- Round guide pin at the upper end of a busway switch. It lies across the unit, parallel to the duct's face, and carries a rubber bumper at its root.
- Datum: the face of its bracket, along the pin's axis. The free end must reach 95 mm.
- Bracket: steel 3.42 mm thick with a 6.2 mm hole. Behind it there is room for a spring washer, 0.5 mm as fitted, and an M6 nut 5.2 mm high.
- Bumper: rubber sleeve, bore 9.2 mm, outside 12.5 mm, 7 mm long. It is pushed on over the free end, sits against the bracket and must stay there by its own grip.
- The switch's handle sweeps past 15 mm above the pin's axis and 10 mm below it.
- No working load, only knocks while the unit is carried and fitted. Indoors.
- 2,000 pins a year.

A plain round pin with a thread is lathe work, so I turn it from bright bar of free-cutting steel, threaded end first, and zinc plate it.

The bar's own 9.5 mm is the body's diameter. The bumper's bore is 9.2 mm, so the rubber stretches by 0.3 mm and grips without glue or a groove. The nose is rounded to 3 mm: the sleeve starts over it easily, and nothing catches on the free end. The pin's surface stays more than 5 mm clear of the moving handle, above and below.

At the bracket the pin steps down to M6, and the shoulder bears on the plate when the nut is tightened. A relief of 4.6 mm diameter and 2 mm length separates the thread from the shoulder. It lies inside the 3.42 mm plate, so the shoulder seats flat and the nut still runs on full thread. The end is 12 mm long; plate, washer and nut need 3.4 + 0.5 + 5.2 = 9.1 mm.

The model, in build123d:

```python
"""Guide pin."""

from build123d import *

PIN_D = 9.5
PIN_LENGTH = 95
PIN_NOSE, PIN_THREAD = 3, 12


def turned(*profile):
    """A solid of revolution about z from (diameter, z) pairs."""
    with BuildPart() as part:
        with BuildSketch(Plane.XZ):
            Polygon(*[(d / 2, z) for d, z in profile], align=None)
        revolve(axis=Axis.Z)
    return part.part


with BuildPart() as pin:
    add(turned((0, -PIN_THREAD), (4.6, -PIN_THREAD), (6, 0.7 - PIN_THREAD), (6, -2), (4.6, -2), (4.6, 0), (PIN_D, 0), (PIN_D, PIN_LENGTH), (0, PIN_LENGTH)))
    fillet(pin.edges().sort_by(Axis.Z)[-1], PIN_NOSE)

result = pin.part
```
